To tension a rubber track, an M16 rod pushes a rectangular steel tube along its guide with 3 kN. This part sits in the tube's end and passes the rod's thrust on to it. The tube is 54 x 34 mm inside with 2 mm corner radii, and the rod lies on its axis. A thin M16 nut is tightened against the part's outer face to lock the rod, so that face must be flush with the tube's end. The joint stands in mud and spray. The yearly need is 300.

The tube fixes the outline, and what remains to choose is the thickness and how the rod is held. I make the part from 16 mm mild steel plate, one thread diameter, so an M16 rod gets eight full turns. For 3 kN that is ample. The locking nut draws the rod the other way, and harder: tightened with 100 N m it pulls with about 100 / (0.2 x 0.016) = 31 kN. Over some 570 mm2 of thread that is 55 N/mm2 of shear, where mild steel bears 135.

The outline is 52.4 x 32.4 mm with 5 mm corner radii. Stock tube may be 0.6 mm narrow, 0.5 mm low and 0.3 mm thick in each wall: 52.8 x 32.9 mm is then left inside, with corner radii of up to 4 mm and the seam's bead. A plug only 0.1 mm clear of the nominal tube on each side, 53.8 x 33.8 mm, would be 1 mm too wide and 0.9 mm too high for that. Mine leaves 0.4 mm in the width and 0.5 mm in the height for the laser's own scatter. No such gap clears the bead, so I ask the tube's designer to have it ground off inside the last 20 mm. Then the plug slides in by hand, and the weld fills the gap, nominally 0.8 mm a side. As the plug may sit off the tube's middle by as much, its hole is set out from the tube.

It is laser-cut with the hole left out and welded in flush with the tube's end. The thread is drilled and tapped after that, because welding heat would pull a finished thread out of shape. Paint is kept out of it by a mask.

The part in CadQuery (millimetres):

```python
"""Slider plug."""

import cadquery as cq

SLIDER = (60, 40, 3, 5)
ROD_D = 16
PLUG_T = 16
PLUG_GAP = 0.8  # a side in a nominal tube, so that the plug enters the smallest stock tube; the weld fills it

width, height, wall, radius = SLIDER

result = (
    cq.Workplane("XY")
    .rect(width - 2 * (wall + PLUG_GAP), height - 2 * (wall + PLUG_GAP))
    .extrude(PLUG_T)
    .edges("|Z")
    .fillet(radius - wall + 3)
    .faces(">Z")
    .workplane()
    .hole(ROD_D)
)
```
